To keep a valve stem tight, this piece pushes a stack of packing down a 16 mm box round a 10 mm stem. From the pipe axis, the packing's top is at 77 mm when new and sinks up to 6 mm with wear; the box is straight up to 80.5 mm, and its mouth opens to 17.2 mm at 81.5 mm. A flange above presses with 4.9 kN through a 45 degree conical seat, 16 mm across at its lower edge at 89 mm, and may tilt by 4 degrees when its nuts are tightened unevenly, which must not cock the piece against the stem; steam at 300 °C is close by, and the yearly need is 20,000.

A tilting flange should push without steering, so the top is a sphere of 10 mm radius. It meets the flange's cone on a 14 mm circle and lets the flange rock.

The piece is round throughout, so I turn it from 420 bar, which stands the hot, damp place. The outside is 15.85 mm and the bore 10.3 mm at its foot. That leaves 0.075 mm a side in the box and 0.15 mm round the stem, so when it shifts sideways the box stops it before it can rub the stem. When it tips, a plain bore would fall short: on new packing only 3.5 mm of the piece stands in the straight box, which lets it tip 2.5 degrees, but a plain bore, 14.4 mm long, would meet the stem by 1.2 degrees, and friction at the ball can tip it that far under uneven nuts. So I open the bore to 11.5 mm from 4 mm above its foot to the top. Tipped the full 2.5 degrees, it still clears the stem by 0.05 mm in the narrow part and by 0.2 mm at the top, so the box stops it first. The ring section has 114 mm², and 4.9 kN presses it at 43 MPa; where the bore is opened, 93 mm² carries 52 MPa, still little for this steel.

The head is 17 mm across, just under the 17.2 mm mouth, and begins at 87.5 mm. It can follow the packing down the full 6 mm before it reaches the lead-in.

The part in CadQuery (millimetres):

```python
"""Gland."""

from math import cos, radians, tan
import cadquery as cq

stem_d = 10
box_d = 16
box_floor_z = 62
ring_t, rings = 3, 5
gland_z = box_floor_z + rings * ring_t
gland_d, gland_bore_d = box_d - 0.15, stem_d + 0.3
gland_relief_d, gland_relief_z = 11.5, gland_z + 4  # the bore opens here, so that a tipped gland meets the box before the stem
gland_head_d, gland_head_z, gland_crown_r = 17, 87.5, 10
flange_z = 89
flange_top_z = 99.5
flange_seat_d = 16
flange_seat_slope = 45
crown_z = flange_z + flange_seat_d / 2 * tan(radians(flange_seat_slope)) - gland_crown_r / cos(radians(flange_seat_slope))

r = gland_d / 2
crown = cq.Workplane("XY", origin=(0, 0, crown_z)).sphere(gland_crown_r)
gland = (
    cq.Workplane("XZ")
    .polyline([
        (gland_bore_d / 2, gland_z), (r, gland_z), (r, gland_head_z), (gland_head_d / 2, gland_head_z),
        (gland_head_d / 2, flange_top_z), (gland_relief_d / 2, flange_top_z),
        (gland_relief_d / 2, gland_relief_z), (gland_bore_d / 2, gland_relief_z),
    ])
    .close()
    .revolve(360, (0, 0, 0), (0, 1, 0))
    .intersect(crown)
)

result = gland
```
